When a wafer pod docks, two pins on the load port's door enter holes in the pod's door and line the two up. Each pin also feeds vacuum to a rubber suction cup round its foot. Design this pin, for 800 a year. Depths count from the port door's front face.

The pod needs a 9 mm pin standing 11 mm proud. The port's door is aluminium, 12 mm thick, with a 54 mm pocket 3 mm deep round the pin. On the pocket's floor lies the cup's web, 1.5 mm thick with a 9.7 mm hole, which the pin must hold down and seal. Of the pin, only its nose may stand ahead of the face. At the door's back, a hose fitting with an M5 stud 3.5 mm long must connect to the pin. The vacuum, −60 to −80 kPa, has to reach the space inside the cup. One pin may carry the pod door's whole 10 N sideways. The pin meets the wafers' clean air and is wiped with isopropanol.

Locating, clamping the cup and carrying the vacuum all lie on one axis, so one turned pin does all three. 303 stainless steel drills and threads easily and stays clean without a coating. The load is light: 10 N at the tip is about 0.1 N m at the foot.

The 9 mm nose has a 2.5 mm radius to lead it into the pod's hole. Behind it a 15 mm collar, 1.3 mm thick, stays 0.55 mm below the door's face. A 9.97 mm pilot centres the pin in a 10 mm bore and seats on metal 5.5 mm deep. That fixes the 11 mm height and squeezes the web by 0.35 mm, however hard the pin is tightened. Behind this seat the door is opened to 8.2 mm for 1.2 mm, as the tail's thread can't run right up to the pilot.

An M8 × 1 tail screws into the door and is tapped M5 for the fitting. From there a 2.5 mm bore leads to a 3 mm cross hole at the face, open to the cup. The same hole takes a 2.5 mm tommy bar for tightening. A long 3 mm bar would lie 0.3 mm behind the face, and catch on the pocket's edge before the pin seats.

The model, in build123d:

```python
"""Registration pin. SEMI E62 pin; z = 0 is the door's face. Its pilot centres it and seats on metal, its collar seals the cup, and it leads the vacuum to it."""

from build123d import *

X = Vector(1, 0, 0)
Y = Vector(0, 1, 0)
Z = Vector(0, 0, 1)
CUT = Mode.SUBTRACT
REG_D = 9
REG_PROUD = 11
DOOR_T = 12
CUP_SEAT = 3
CUP_T = 1.5
REG_THREAD = 8
REG_PILOT = 10
REG_PILOT_L = 2.5
REG_COLLAR = 15
REG_COLLAR_T = 1.3
CUP_SQUEEZE = 0.35


def facing(at, out, along=None):
    """The place of a piece whose own z points along out, and whose own x points along along."""
    return Plane(Vector(at), x_dir=along or (Y if abs(out.X) > 0.9 else X), z_dir=out).location


def turned(corners, mode=Mode.ADD):
    """A profile of corners (radius, z, and a fillet if rounded), revolved about z."""
    with BuildSketch(Plane.XZ) as profile:
        Polygon(*[corner[:2] for corner in corners], align=None)
        for u, v, r in (corner for corner in corners if len(corner) > 2):
            fillet(profile.vertices().sort_by_distance((u, v, 0))[0], r)
    revolve(profile.sketch, Axis.Z, mode=mode)


def boss(points, way, d, length, mode=Mode.ADD):
    with Locations(*[facing(point, way) for point in points]):
        Cylinder(d / 2, length, align=(Align.CENTER, Align.CENTER, Align.MIN), mode=mode)


def drill(points, way, d, depth):
    boss(points, way, d, depth, CUT)


r, pilot, stem = REG_D / 2, REG_PILOT / 2 - 0.015, REG_THREAD / 2
seal, seat = CUP_T - CUP_SQUEEZE - CUP_SEAT, -CUP_SEAT - REG_PILOT_L
with BuildPart() as pin:
    turned([(0, REG_PROUD), (r, REG_PROUD, 2.5), (r, seal + REG_COLLAR_T), (REG_COLLAR / 2, seal + REG_COLLAR_T), (REG_COLLAR / 2, seal), (pilot, seal), (pilot, seat), (stem, seat), (stem, -DOOR_T), (0, -DOOR_T)])
    drill([Z * -DOOR_T], Z, 5, 5)
    drill([Z * -DOOR_T], Z, 2.5, DOOR_T + 2)
    drill([(-r, 0, 1.2)], X, 3, REG_D)  # the vacuum's mouth, which also takes a tommy bar

result = pin.part
```
